The motor of a small linear stage needs a blank area on top for its type and ratings, readable from above and durable indoors on a warm, painted surface. From the motor's mounting face, its top runs 32 mm back and is flat over about 22.7 mm of width; the middle 15 mm is level, and the cast caps at both ends slope away by up to 0.3 mm. Two corner notches with screw heads start 29 mm back and reach inward to 8.5 mm from the centreline. In front, a metal plate 7 mm thick continues level with the motor. Loads may pass close above, and 2,000 stages are built a year.

A thin self-adhesive film is enough, since nothing loads it. PET stands the motor's warmth, and at 0.1 mm it bends down onto the sloping caps and adds almost no height. A steel-rule die cuts the outline in one stroke.

The width is 21 mm, inside the 22.7 mm flat, so the edges do not hang over the motor's bevelled corners. The length is 31 mm. Placed from 28.9 mm behind the mounting face to 2.1 mm in front of it, the film stops just short of the screw notches and laps onto the plate. A longer film toward the rear would bridge the notches, where nothing holds it. The lap gives the front edge a level surface to stick to, but the film must be peeled back before the motor comes off. Corners of 1 mm radius lift less easily than sharp ones.

CAD program (CadQuery, mm):

```python
"""Label. The origin is the middle of its sticky underside; y points to the plate, and the motor's mounting face is at y = 13.4."""

import cadquery as cq

LABEL_W = 21
LABEL_L = 31
LABEL_T = 0.1
LABEL_R = 1

label = (
    cq.Workplane("XY")
    .rect(LABEL_W, LABEL_L)
    .extrude(LABEL_T)
    .edges("|Z")
    .fillet(LABEL_R)
)

result = label
```
